The camera lead runs back along the lid of an inspection robot and leaves over the rear edge. Hold it there, so that a tug of up to 15 N on the trailing cable doesn't reach the camera.

The lead is round, 4 mm in diameter, with a soft rubber jacket that must not be cut. It lies flat on the lid along the centre line. The lid has clearance holes for two M3 screws, 8 mm either side of that line and 15.5 mm ahead of the rear edge, with threaded metal under them. The fitter must be able to change the camera with a hex key and no loose inserts. The spot is exposed to dust, splashes and knocks against duct walls. Forty a year.

A small bridge pressed onto the lid does this in one piece. It is an 8 mm length of 6061-T6 flat bar, 25 × 6 mm, sawn, milled to 24 mm wide, grooved, drilled and tumbled. Tumbling takes off the edges that could cut the jacket.

The groove is 4 mm wide with a round top, but only 3.5 mm high. When the saddle is down on the lid, the lead is squeezed by 0.5 mm; the metal then stops the screws from crushing it further. 2.5 mm of bar remains above the groove.

Two 3.4 mm holes at ±8 mm leave 4.3 mm of metal between each hole and the groove. Whether the squeeze holds 15 N depends on the jacket, so it needs a pull test.

CAD program (CadQuery, mm):

```python
"""Cable saddle."""

import cadquery as cq

CLEARANCE = {3: 3.4, 4: 4.5}
SADDLE_L = 24
SADDLE_W = 8
SADDLE_H = 6
SADDLE_SCREWS_Y = (-8, 8)
LEAD_D, SADDLE_GRIP = 4, 0.5  # the camera's lead, and how far the saddle squeezes it

lead = (
    cq.Workplane("YZ")
    .slot2D(2 * (LEAD_D - SADDLE_GRIP), LEAD_D, 90)
    .extrude(SADDLE_W / 2, both=True)
)

saddle = (
    cq.Workplane("XY")
    .box(SADDLE_W, SADDLE_L, SADDLE_H, centered=(True, True, False))
    .cut(lead)
    .faces(">Z")
    .workplane(origin=(0, 0, 0))
    .pushPoints([(0, y) for y in SADDLE_SCREWS_Y])
    .hole(CLEARANCE[3])
)

result = saddle
```
